- Links a pneumatic clamp's piston rod to the cross pin that works both jaws.
- Datum: axis of the cross pin, an 8 m6 dowel that must slide in by hand.
- Rod: its shoulder lies 16.5 mm below the datum, 11.1 mm across, with a spigot 7.92 mm wide and 1.5 mm high.
- An M6 screw comes up through the rod and ends 8.7 mm above the shoulder. It clamps with about 8 kN.
- Jaws: flat faces 6.9 mm to each side of the middle. Above, their round bosses of 7.8 mm radius, with 1 mm fillets at the foot, come within 15.5 mm of the datum, centre to centre.
- Fork floor: 18 mm below the datum at the lowest point.
- Load: 800 N pull, 880 N push.
- Greased; 800 a year.

The screw's 8 kN is ten times the working load, so thread and seat decide the material. I mill the block from 42CrMo4 and blacken it.

It is 13.4 mm thick, which leaves 0.2 mm to each jaw, and 14 mm wide. The top is a half circle of 7 mm radius about the pin, so it passes the bosses by 15.5 − 7.8 − 7 = 0.7 mm. A sharp edge would clear their foot fillets by about 0.15 mm midway between the jaws, but lying against one jaw it would ride 0.05 mm up the fillet at the end of the stroke. I therefore break the edges of both flat faces by 0.3 mm all round. The flat then ends 15.5 − 6.7 = 8.8 mm from the boss's centre, just where the fillet begins (7.8 + 1). The bottom stays 1.5 mm above the fork's floor.

The cross hole is 8.04 mm, a running fit on the dowel. Beside it (14 − 8.04) × 13.4 = 80 mm² remain, and the 800 N pull is about 10 MPa there.

From below, a seat 8 mm wide and 1.7 mm deep centres the rod's spigot. The thread beyond it engages the screw over 6.4 mm, without its tip chamfer. Its drilled hole ends 0.8 mm short of the cross hole, but only with the flat end that is drawn: a common 118° drill point is 1.5 mm long and would break through. I finish the hole with a flat-bottomed drill.

CAD program (build123d, mm):

```python
"""Jaw driver."""

from build123d import *

EDGE_BREAK = 0.3
M6 = 6
M6_DRILL = 5
ROD_SPIGOT_BORE = 8
DRIVE_BORE = 8.04
DRIVER_W, DRIVER_T, DRIVER_DROP = 14, 13.4, 16.5
DRIVER_SEAT, DRIVER_THREAD, DRIVER_DEPTH = 1.7, 10.2, 11.7


def driver_outline():
    with BuildSketch() as outline:
        Rectangle(DRIVER_W, DRIVER_DROP, align=(Align.CENTER, Align.MAX))
        Circle(DRIVER_W / 2)
    return outline.sketch


with BuildPart() as driver:
    extrude(Plane.XZ * driver_outline(), DRIVER_T / 2, both=True)
    # Keeps the top off the fillets at the foot of the jaws' bosses
    chamfer([edge for face in driver.faces().filter_by(Axis.Y) for edge in face.edges()], EDGE_BREAK)
    for side in (-1, 1):
        with Locations(Plane((0, side * DRIVER_T / 2, 0), z_dir=(0, side, 0))):
            CounterSinkHole(DRIVE_BORE / 2, DRIVE_BORE / 2 + EDGE_BREAK, DRIVER_T, 90)
    with Locations(Plane((0, 0, -DRIVER_DROP), z_dir=(0, 0, -1))):
        CounterSinkHole(ROD_SPIGOT_BORE / 2, ROD_SPIGOT_BORE / 2 + EDGE_BREAK, DRIVER_SEAT, 90)
        Hole(M6 / 2, DRIVER_THREAD)
        Hole(M6_DRILL / 2, DRIVER_DEPTH)

result = driver.part
```
